- Inside a screw compressor's oil tank, this pipe takes air from the top of the dome to the separator port. It should bring as little oil as possible.
- Datum: port centre on the foot's gasket face, x away from the port, z up. The port is 34 mm across. The foot is an 8 mm plate with a 42.2 mm hole.
- Two gussets stand along the pipe's sides at y = ±21. They end at x = 75, z = 100.
- The dome's axis is at x = 140, y = -52. Its ceiling is at z = 282 there, and at z = 272 above x = 75, y = 0.
- A second pipe blows oily air at the dome wall at z = 136.
- Flow: 0.0123 m³/s of damp air at 7 bar and 80 °C, pulsing at 187 to 260 Hz.
- 3,000 a year.

The air has to be drawn from well above the oil spray, without a restriction. I bend the pipe from 42 x 2.5 stainless tube. Its 37 mm bore has 1,075 mm², so the air moves at 0.0123 / 0.001075 = 11 m/s. Plain steel would rust in the damp air.

The pipe runs 75 mm out from the port, then rises to z = 236. That puts the mouth's axis 100 mm above the spray, and leaves at least 15 mm between pipe and ceiling. The last leg is level and points across the dome, so oil that drips from the ceiling doesn't fall into an open end.

Both bends are 90 degrees at a 50 mm radius, so one former makes them. Between them stays a straight upright of 136 mm, and the gussets hold its lowest 50 mm. The tube's end is flush with the foot's gasket face.

The model, in OpenSCAD:

```openscad
// Take off pipe.

$fn = 96;

PIPE_D = 42;
PIPE_WALL = 2.5;
PIPE_BEND = 50;
TAKE_OFF = [75, 236, 69, -77];  // reach, height, spout, bearing

eps = 0.05;

// Quarter bend about the origin, in the XZ plane, from the angle start
module bend(r, start) {
    rotate([90, 0, 0])
        rotate([0, 0, start])
            rotate_extrude(angle = 90)
                translate([PIPE_BEND, 0])
                    circle(r);
}

// Solid rod along the pipe's path, longer by over at both ends
module rod(r, reach, height, spout, bearing, over = 0) {
    // reach
    translate([-over, 0, 0])
        rotate([0, 90, 0])
            cylinder(r = r, h = reach - PIPE_BEND + over + eps);
    translate([reach - PIPE_BEND, 0, PIPE_BEND])
        bend(r, -90);

    // riser
    translate([reach, 0, PIPE_BEND - eps])
        cylinder(r = r, h = height - 2 * PIPE_BEND + 2 * eps);

    // spout
    translate([reach, 0, 0])
        rotate([0, 0, bearing]) {
            translate([PIPE_BEND, 0, height - PIPE_BEND])
                bend(r, 90);
            translate([PIPE_BEND - eps, 0, height])
                rotate([0, 90, 0])
                    cylinder(r = r, h = spout - PIPE_BEND + eps + over);
        }
}

module pipe(reach, height, spout, bearing) {
    difference() {
        rod(PIPE_D / 2, reach, height, spout, bearing);
        rod(PIPE_D / 2 - PIPE_WALL, reach, height, spout, bearing, over = 1);
    }
}

pipe(TAKE_OFF[0], TAKE_OFF[1], TAKE_OFF[2], TAKE_OFF[3]);
```
